- What it does: carries a toothed-belt pulley and brings it the torque of a cross shaft, which comes in through a coupling.
- All positions are along the axis from the middle of the pulley.
- Pulley: 12 mm bore, reaching 10.9 mm each way. Two M4 set screws in line, at −3.5 and +3.5, press on the shaft.
- Bearings: 10 mm bore, at 11 to 19 on both sides. Their outer rings are free to slide, so the shaft has to fix the inner ones.
- Coupling hub: clamps on 10 mm, from 26 to 39.5 on one side. The next shaft's end is at 45.
- Load: 1.6 N m at up to 300 rpm, reversing, with 200 N of belt pull at the middle.
- 160 a year.

Bearings and coupling set the diameters; strength does not. At 10 mm, 1.6 N m gives 16 × 1,600 / (π × 10³) = 8 MPa of shear. The belt's 200 N between bearings 30 mm apart bends the middle at about 9 MPa. C45 is ample, and it turns and grinds well.

The body is 11.98 mm and slides into the pulley. It is 22 mm long, so its two shoulders, 1 mm high, meet the inner rings at 11 mm on each side. The seats are ground to 10.004 mm for a tight fit, since these rings must not creep.

Beyond the second bearing the shaft drops to 9.98 mm, so that bearing and the hub pass over it easily. It ends at 40 mm, which fills the hub and stays 5 mm short of the next shaft.

A flat about 0.5 mm deep and 14 mm long lies under both set screws. It takes the torque and keeps their burrs clear of the pulley's bore.

The model, in build123d:

```python
"""Drive shaft."""

from build123d import *

lead_in = 0.4
pulley_bore = 12
shaft_flat = 0.5
flat_length = 14
body_d, seat_d, stub_d = 11.98, 10.004, 9.98  # under the pulley g7, bearing seats k5, ends for the hubs g7
bearing_width = 8
room_width = 22
shoulder = room_width / 2
bearing_end = shoulder + bearing_width
coupling_stub = 40
UP = (Align.CENTER, Align.CENTER, Align.MIN)


def shaft_blank(*steps):
    """A pulley shaft along z, of its body and steps (diameter, from, to), with the flat for the pulley's set screws toward +x."""
    with BuildPart() as shaft:
        for d, start, end in ((body_d, -shoulder, shoulder), *steps):
            with Locations((0, 0, start)):
                Cylinder(d / 2, end - start, align=UP)
        chamfer([shaft.edges().sort_by(Axis.Z)[k] for k in (0, -1)], lead_in)
        with Locations((pulley_bore - shaft_flat, 0, 0)):
            Box(pulley_bore, pulley_bore, flat_length, mode=Mode.SUBTRACT)
    return shaft.part


lip_seat, clip_seat, coupling_end = (seat_d, -bearing_end, -shoulder), (seat_d, shoulder, bearing_end), (stub_d, bearing_end, coupling_stub)
idler_steps = [lip_seat, clip_seat]
drive_steps = [*idler_steps, coupling_end]

result = shaft_blank(*drive_steps)
```
